Needed: the moving surface that rolls a survey drone, 240 a year.

The opening in the wing runs from x = 593.5 to 1,125 mm along the span and reaches from 40.4 mm ahead of the trailing edge to the edge itself. The hinge line lies 40 mm ahead of the edge, under the upper skin, which is 1 mm thick. The wing's upper side falls toward the edge with a slope of 0.18, the lower side rises with 0.03, and both are straight here. At the edge the wing is 2.18 mm thick: two skins of 1 mm and the glue between them.

- Travel is 25 degrees each way. The lower skin ends 0.4 mm ahead of the hinge line.
- A fabric hinge strip, 0.5 mm thick, offers 7 mm of glue width behind the hinge line.
- A horn with a foot of 10 x 17 mm is glued underneath, 8 mm from the inner end. It drives the whole length.
- Air loads make 0.19 N m about the hinge.

Neither slope nor chord changes along the span, so one constant section serves, and it can be extruded in ABS and cut to 528 mm. That leaves 1.5 mm at the inner end and 2 mm at the outer.

The drive is at one end, so the surface must resist twist, and a closed hollow section does that far better than a folded skin. With 1 mm walls it encloses about 137 mm²; I estimate 3 degrees of twist at the far end under full load. The last 7 mm are solid, since the hollow would be too thin there.

On top a 1 mm lip covers the hinge strip. The front face starts behind the lip, 7.5 mm from the hinge line, and slants slightly forward below. With the aileron 25 degrees down, its lower corner still clears the wing's lower skin by at least 1.7 mm.

CAD program (CadQuery, mm):

```python
"""Aileron. x = 0 at its mid-length, 859 mm along the wing's span; y runs aft from the hinge line, z up."""

import cadquery as cq

SEAM = 0.09  # half the glue line between the wing's two skins at the trailing edge
SKIN = 1.0
UPPER = (0.045, 0.112, 0.100, 56, 0.18)
LOWER = (0.028, 0.042, 0.036, 135, 0.03)
AILERON_X, AILERON_CHORD = (595, 1123), 40
AILERON = (UPPER, LOWER, AILERON_CHORD)
LIP = 7
HINGE_GAP = 0.4
AILERON_SPAN = AILERON_X[1] - AILERON_X[0]


def surface_profile(upper, lower, chord):
    """Outline and hollow of a control surface as (y, z) from its hinge line; the lip on top lies on the hinge strip."""
    def top(y, wall=0.0):
        return y, SKIN - wall - upper[4] * y

    def bottom(y, wall=0.0):
        return y, -2 * SEAM - SKIN + wall - upper[4] * chord - lower[4] * (chord - y)

    face = LIP + 0.5
    return ([top(HINGE_GAP), top(HINGE_GAP, SKIN), top(face, SKIN), bottom(face - 1.8, 0.4), bottom(face - 1.4), bottom(chord), top(chord)],
            [top(face + 1.1, SKIN), bottom(face - 0.6, SKIN), bottom(chord - 7, SKIN), top(chord - 7, SKIN)])


profile = surface_profile(*AILERON)
span = AILERON_SPAN

result = (
    cq.Workplane("YZ")
    .polyline(profile[0]).close()
    .polyline(profile[1]).close()
    .extrude(span / 2, both=True)
)
```
